One valve of our horn sits far below its finger lever. A tube, 6 mm outside, stands upright between them and turns with the lever. You are designing the arm at its lower end. Datum is the tube's axis, with x pointing away from the valves. The arm carries a hanging post with a 4 mm tenon at x = 9, y = 28.8 mm. A push rod takes hold of the post 26 mm below the arm's underside and runs along x.

A hard 40 N push on the lever puts 57 N into that rod. In use, the arm swings 22 degrees toward the valves. A valve cap stands 13 mm from the datum on that side, and nothing may touch it. The controls are dark, and handled with damp fingers. 300 a year.

The post hangs well below the arm, so the rod bends the arm in two directions at once. That calls for a nearly square section. I mill the arm from 5 mm nickel silver plate, 6 mm wide.

It follows an arc of 17 mm radius that bulges away from the valves, and so leaves the tube almost along x. Just outside the eye, 57 N bends it flatwise over 28 mm and edgewise over nearly as much. The two add up to about 120 MPa at one corner, which nickel silver stands.

The eye round the tube is 10 mm across with a 6.05 mm hole, and the one for the post 8 mm with a 4 mm hole. Both keep about 2 mm of metal and are brazed. Pressed fully, the arm's end comes within about 6 mm of the datum on the valves' side, clear of the cap. It is plated in black nickel.

The part in CadQuery (millimetres):

```python
"""Fourth arm. The tube's axis is z. Here x points toward the valves, and both x and y
run opposite to the brief's, so the post's hole lies at (-9, -28.8)."""

import math

import cadquery as cq

BOSS_TOP = 19.5
ARM_Z = BOSS_TOP + 0.3
ARM_T = 4
PIN_HEAD = 2
BALL_COLLAR = 3
LEVER_EYE = 10
HUB_D = 6
AXLE4_X = -29
ARM4_X = -38
ARM4_W = 6
ARM4_T = 5
ARM4_R = 17  # centreline radius of the curved arm

ARM4_END = (ARM4_X - AXLE4_X, -(ARM_Z + ARM_T + PIN_HEAD + BALL_COLLAR))

# centre of the arm's curve, which bulges towards -x
end_x, end_y = ARM4_END
chord = math.hypot(end_x, end_y)
rise = math.sqrt(ARM4_R**2 - (chord / 2) ** 2)
cx = end_x / 2 - rise * end_y / chord
cy = end_y / 2 + rise * end_x / chord


def arc_points(radius):
    """Start, middle and end of the arm's curve at a given radius."""
    k = radius / ARM4_R
    return [
        (cx - k * cx, cy - k * cy),
        (cx + radius * end_y / chord, cy - radius * end_x / chord),
        (cx + k * (end_x - cx), cy + k * (end_y - cy)),
    ]


outer = arc_points(ARM4_R + ARM4_W / 2)
inner = arc_points(ARM4_R - ARM4_W / 2)

# A flat piece under z = 0
result = (
    cq.Workplane("XY")
    .moveTo(*outer[0])
    .threePointArc(outer[1], outer[2])
    .lineTo(*inner[2])
    .threePointArc(inner[1], inner[0])
    .close()
    .extrude(-ARM4_T)
    .union(cq.Workplane("XY").circle(LEVER_EYE / 2).extrude(-ARM4_T))
    .union(cq.Workplane("XY").pushPoints([ARM4_END]).circle(4).extrude(-ARM4_T))
    .cut(cq.Workplane("XY").circle((HUB_D + 0.05) / 2).extrude(-ARM4_T))
    .cut(cq.Workplane("XY").pushPoints([ARM4_END]).circle(4 / 2).extrude(-ARM4_T))
)
```
